Under the rocking head of a toy robot sits a round stop plate, which lands on the neck when the head has tipped 13° to either side. Its datum is the neck pin, which runs fore and aft (y); x is across. The head's underside, on which the plate lies, is 6 mm below the pin. Two fixed posts, 7 mm wide in x, reach up past it into the head and fill y = -7.5 to 7.5. Two hangers, 2.5 mm thick at y = ±9.25, come down out of the head with pegs 7 mm wide and 2.5 mm long, which have to hold the plate up. The stops are the upper edges of two upright cheeks, whose outer corners are at x = ±6, 10.1 mm below the pin. The head weighs about 23 g, so the knocks are light. Make 10,000 a year.

The stop angle fixes the thickness. A 2.5 mm plate puts its underside 8.5 mm below the pin, and the cheeks' corners meet that plane at 13°. So it is 2.5 mm plywood, laser cut, 25 mm across.

Contact falls about 8 mm from the middle, on solid wood outside the 12 x 16 mm window. At full lean the posts reach 5.6 mm to one side at the underside, inside the window's 6 mm, and fore and aft they have 0.5 mm.

Outside the hangers' slots the rim narrows to 1.3 mm, too little to press a full peg into. The slots are therefore 7.25 mm long and clear the pegs, and four nibs of 0.6 mm radius stand into them, 6.8 mm apart. Only these crush on the 7 mm pegs. Each knock pushes the plate up against the head, so the nibs carry little more than its own weight.

The part in build123d (millimetres):

```python
"""Neck disc. Its underside lies on z = 0, which is 8.5 below the neck pin. Its rim is too narrow for a pressed tab: the slots clear the hangers' pegs, and only the nibs grip them."""

from build123d import *

T = 2.5  # laser ply
GRIP = 0.2  # a pressed tab is so much longer than its slot, twice the laser's scatter
SLOT = T + 0.15  # a slot's width across the ply, whose thickness varies by 6 %
PLAY = 0.25  # of slip fits, and of running gaps that a collar or pin sets
NECK_PLAY = 0.5  # of the neck's running gaps, which can't be set
POST_Y = 6.25
NECK_DISC_D = 25
NECK_WINDOW = (12, 2 * POST_Y + T + 2 * NECK_PLAY)
HANGER_Y = POST_Y + T + NECK_PLAY
HANGER_PEG = 7
NIB_R, NIB_Y = 0.6, HANGER_Y + 0.5  # crush nibs in the neck disc's slots


def neck_way(tab, play=-GRIP):
    """The posts' window, and a slot at each end of it for a hanger's tab of this width."""
    with BuildSketch() as way:
        Rectangle(*NECK_WINDOW)
        with GridLocations(0, 2 * HANGER_Y, 1, 2):
            Rectangle(tab + play, SLOT)
    return way.sketch


with BuildPart() as disc:
    with BuildSketch():
        Circle(NECK_DISC_D / 2)
        add(neck_way(HANGER_PEG, PLAY), mode=Mode.SUBTRACT)
        with GridLocations(HANGER_PEG - GRIP + 2 * NIB_R, 2 * NIB_Y, 2, 2):
            Circle(NIB_R)
    extrude(amount=T)

result = disc.part
```
